This is the lower bearing of a folding drone arm, whose printed nylon hub swings up to 125° by hand round a fixed, ground steel journal of 13.98 mm. Taking the hub's lower end face as zero and up as positive, the hub has a 16 mm bore 3.3 mm deep, and the fixed jaw lies at −0.8 mm. The journal is fully round up to +1.2 mm; above that only two lobes go on, to +3.0 mm. A 13.8 mm cam follower must pass through the bearing at assembly, and the arm needs 0.2 mm of end play over the jaw. Side load is 128 N in flight and about 1,120 N in a hard landing. The joint is greased but not sealed, and 400 are needed yearly.

Nylon alone would wear and creep on the steel journal, so the hub gets a bronze sleeve. Phosphor bronze runs well on ground steel with a little grease. It is turned, with seat, shoulder and bore in one chucking, so that they run true to each other.

The bore is 14.02 mm: 0.04 mm over the journal, and wide enough for the 13.8 mm follower. The seat is 16.06 mm, knurled, and presses 3 mm deep into the hub. That leaves a wall of about 1 mm.

A flange 19.4 mm across and 0.6 mm thick lies on the hub's end. It stops at −0.6 mm, which gives the 0.2 mm of play over the jaw.

Counting only the fully round 1.8 mm of journal, the bronze bears 128 / (14 × 1.8) = 5 MPa in flight and 44 MPa in a hard landing. Both outer edges are chamfered by 0.3 mm, to start the press and spare the jaw.

The model, in FreeCAD:

```python
"""Cam bush."""

import FreeCAD as App
import Part
from FreeCAD import Vector

FLANGE_D, FLANGE_T, END_PLAY = 19.4, 0.8, 0.2  # FLANGE_T is the gap between hub and jaw; the flange is thinner than that by the end play
CAM_D = 14
CAM_BUSH = (16, 3)


def turned(*profile):
    """Revolves an outline of (diameter, z) about Z."""
    points = [Vector(d / 2, 0, z) for d, z in profile]
    half = Part.Face(Part.makePolygon(points + points[:1]))
    return half.revolve(Vector(0, 0, 0), Vector(0, 0, 1), 360)


BUSH_GRIP, BUSH_EDGE = 0.06, 0.3  # the seats are knurled, and drawn plain
CAM_BUSH_BORE = CAM_D + 0.02

d, length, face, edge = CAM_BUSH[0] + BUSH_GRIP, CAM_BUSH[1], END_PLAY - FLANGE_T, BUSH_EDGE
bush = turned((CAM_BUSH_BORE, face), (FLANGE_D - 2 * edge, face), (FLANGE_D, face + edge), (FLANGE_D, 0), (d, 0), (d, length - edge), (d - 2 * edge, length), (CAM_BUSH_BORE, length))

result = bush
Part.show(result)
```
